This shaft carries moulding cutters at up to 10,000 rpm in wood dust; 1,000 are needed a year, and heights here run from the face under the cutter stack. Below, the machine's nose ends at -11 mm, with a 35 mm mouth 7 mm deep, chamfered 1 mm, and two opposite notches 12.2 mm wide and 5.5 mm deep, then a 7:24 cone from 31.75 mm at -18 mm, a 21.6 mm bore, and an M12 drawbar reaching up to -49 mm with 6 kN. Above, cutters and rings of 32 mm bore stack to 125 to 131 mm, under a 2.8 mm washer with two opposite tabs 4.75 mm wide reaching to 12.1 mm from the axis, and a 23 mm high M30 x 2 nut whose 32.5 mm recess puts its thread 9.25 mm above the washer; the shaft takes 18 N m, 500 N sideways and 21 kN of clamping.

Everything that locates must share one axis, so the arbor is turned from tempered 42CrMo4 bar, induction hardened and ground between centres. Reliefs beside the shoulder, under the lugs and at the cone's end let the wheel run out.

The 32 mm seat runs to 134 mm, so it centres the top ring of a 131 mm stack. Full thread starts at 137 mm, just under the nut's first thread at 137.05 mm on the lowest stack. Two slots 5 mm wide, with floors 12 mm from the axis, keep their full width down to 123 mm, past the washer's lowest place.

Only the cone may bottom. The lugs end 1.5 mm short of the notch floors, and the radius under the flange clears the nose by about 0.9 mm. The lugs are 12 mm wide and back up the cone's friction. The tail is 21.5 mm across. The drawbar thread goes up to -43 mm, 6 mm past the screw's reach.

The model, in CadQuery:

```python
"""Arbor."""

from math import radians, tan
import cadquery as cq

CLAMP_MIN, CLAMP_MAX = 125, 131  # height of cutter and spacers together
SEAT_D = 32  # h6, for cutters with the standard 32 mm bore
SEAT_L, SEAT_CHAMFER = CLAMP_MAX + 3, 1  # it ends inside the nut, so it centres every spacer and the washer
TOP_Z = 164
THREAD_D = 30
THREAD_CHAMFER = 1.5
GROOVE_R = 1.5  # of the tail groove and the seat's relief
RELIEF_W, SEAT_RELIEF_D = 3.5, 30  # run-out for the wheel
SLOT_W, SLOT_DEPTH = 5, 3  # two, opposite, square to the lugs
SLOT_END_Z = CLAMP_MIN - 2  # past the washer's lowest place
ROOT_R = 1  # in the slots and beside the lugs
CENTRE_D, CENTRE_MOUTH, CENTRE_ANGLE = 3.15, 5.3, 60  # centre hole, with the plain cone of DIN 332 form A but a smaller mouth
CENTRE_DEPTH = 5
FLANGE_D, FLANGE_L, SHOULDER_D, BEVEL_L = 40, 9.5, 38, 3
LUG_D, LUG_W, LUG_L = 39.6, 12, 5.5  # two drive lugs, for the notches in the main shaft
COVE_D, COVE_R = 32.5, 4
GAUGE_D, TAPER = 31.75, 7 / 24
NECK_L, TAPER_L = 3, 34  # the taper ends in the middle of the tail groove
NECK_RELIEF_D, NECK_RELIEF_R = 31, 0.6  # run-out for the wheel under the lugs
TAIL_D, TAIL_L, TAIL_CHAMFER, TAIL_GROOVE_D = 21.5, 21, 0.8, 20
COUNTERBORE_D, COUNTERBORE_DEPTH, COUNTERBORE_MOUTH = 13, 4, 14
DRAWBAR_D = 12
DRAWBAR_DEPTH, TAP_DRILL_D, TAP_DRILL_DEPTH, DRILL_POINT = 30, 10.2, 36, 118
LUG_Z = -FLANGE_L - LUG_L
GAUGE_Z = LUG_Z - NECK_L
TAIL_Z = GAUGE_Z - TAPER_L
BOTTOM_Z = TAIL_Z - TAIL_L
TAPER_END_D = GAUGE_D - TAPER * TAPER_L
SLOT_FLOOR = THREAD_D / 2 - SLOT_DEPTH


def cone_length(d, angle):
    """Length of a cone of that diameter and included angle."""
    return d / 2 / tan(radians(angle / 2))


def drilled(d, depth):
    """What a twist drill takes out below z = 0."""
    return (
        cq.Workplane("XZ")
        .polyline([(0, 0), (0, -depth - cone_length(d, DRILL_POINT)), (d / 2, -depth), (d / 2, 0)])
        .close()
        .revolve(360, (0, 0, 0), (0, 1, 0))
    )


def cove():
    """What is milled from one side of the flange to leave the lugs standing."""
    side = (
        cq.Workplane("XY", origin=(0, LUG_W / 2, 0))
        .box(2 * FLANGE_D, FLANGE_D, 2 * FLANGE_D, centered=(True, False, True))
    )
    return (
        cq.Workplane("XZ")
        .moveTo(COVE_D / 2 + 1.5 * COVE_R, -FLANGE_L - COVE_R - LUG_L / 2)
        .rect(COVE_R, LUG_L)
        .offset2D(COVE_R)
        .revolve(360, (0, 0, 0), (0, 1, 0))
        .intersect(side)
        .faces("|Y").edges().fillet(ROOT_R)
    )


def slot():
    """One keyway along the thread, for a tab of the washer."""
    return (
        cq.Workplane("ZX", origin=(0, SLOT_FLOOR, 0))
        .center(TOP_Z, 0)
        .slot2D(2 * (TOP_Z - SLOT_END_Z) + SLOT_W, SLOT_W)
        .extrude(2 * SLOT_DEPTH)
        .faces("<Y").edges().fillet(ROOT_R)
    )


centre_hole = drilled(CENTRE_D, CENTRE_DEPTH)
drawbar_holes = [drilled(TAP_DRILL_D, TAP_DRILL_DEPTH), drilled(COUNTERBORE_D, COUNTERBORE_DEPTH)]
seat_relief = cq.Sketch().rect(RELIEF_W, RELIEF_W).vertices().fillet(GROOVE_R)
profile = (
    cq.Sketch()
    .polygon([
        (0, BOTTOM_Z), (TAIL_D / 2 - TAIL_CHAMFER, BOTTOM_Z),
        (TAIL_D / 2, BOTTOM_Z + TAIL_CHAMFER), (TAIL_D / 2, TAIL_Z),  # tail
        (TAPER_END_D / 2, TAIL_Z), (GAUGE_D / 2, GAUGE_Z),  # taper
        (GAUGE_D / 2, LUG_Z - NECK_RELIEF_R), (NECK_RELIEF_D / 2 + NECK_RELIEF_R, LUG_Z),  # neck
        (LUG_D / 2, LUG_Z), (LUG_D / 2, -FLANGE_L),  # collar for the lugs
        (FLANGE_D / 2, -FLANGE_L), (FLANGE_D / 2, -BEVEL_L),  # flange
        (SHOULDER_D / 2, 0), (SEAT_RELIEF_D / 2 + GROOVE_R, 0),  # shoulder
        (SEAT_D / 2, GROOVE_R), (SEAT_D / 2, SEAT_L - SEAT_CHAMFER),  # seat
        (THREAD_D / 2, SEAT_L), (THREAD_D / 2, TOP_Z - THREAD_CHAMFER),  # thread
        (THREAD_D / 2 - THREAD_CHAMFER, TOP_Z), (0, TOP_Z), (0, BOTTOM_Z),
    ])
    .push([(SEAT_RELIEF_D / 2 + RELIEF_W / 2, RELIEF_W / 2)])
    .face(seat_relief, mode="s")
    .push([(NECK_RELIEF_D / 2 + NECK_RELIEF_R, LUG_Z - NECK_RELIEF_R)])
    .circle(NECK_RELIEF_R, mode="s")
    .push([(TAIL_GROOVE_D / 2 + GROOVE_R, TAIL_Z)])
    .circle(GROOVE_R, mode="s")
    .reset()
)
arbor = cq.Workplane("XZ").placeSketch(profile).revolve(360, (0, 0, 0), (0, 1, 0))
for milled in (cove(), slot()):
    arbor = arbor.cut(milled).cut(milled.rotate((0, 0, 0), (0, 0, 1), 180))
arbor = (
    arbor.faces(">Z").workplane()
    .cskHole(CENTRE_D, CENTRE_MOUTH, CENTRE_ANGLE, CENTRE_DEPTH)
    .cut(centre_hole.translate((0, 0, TOP_Z)))
    .faces("<Z").workplane()
    .cskHole(COUNTERBORE_D, COUNTERBORE_MOUTH, CENTRE_ANGLE, COUNTERBORE_DEPTH)
    .faces("<Z").workplane()
    .hole(DRAWBAR_D, DRAWBAR_DEPTH)
)
for hole in drawbar_holes:
    arbor = arbor.cut(hole.rotate((0, 0, 0), (1, 0, 0), 180).translate((0, 0, BOTTOM_Z)))

result = arbor
```
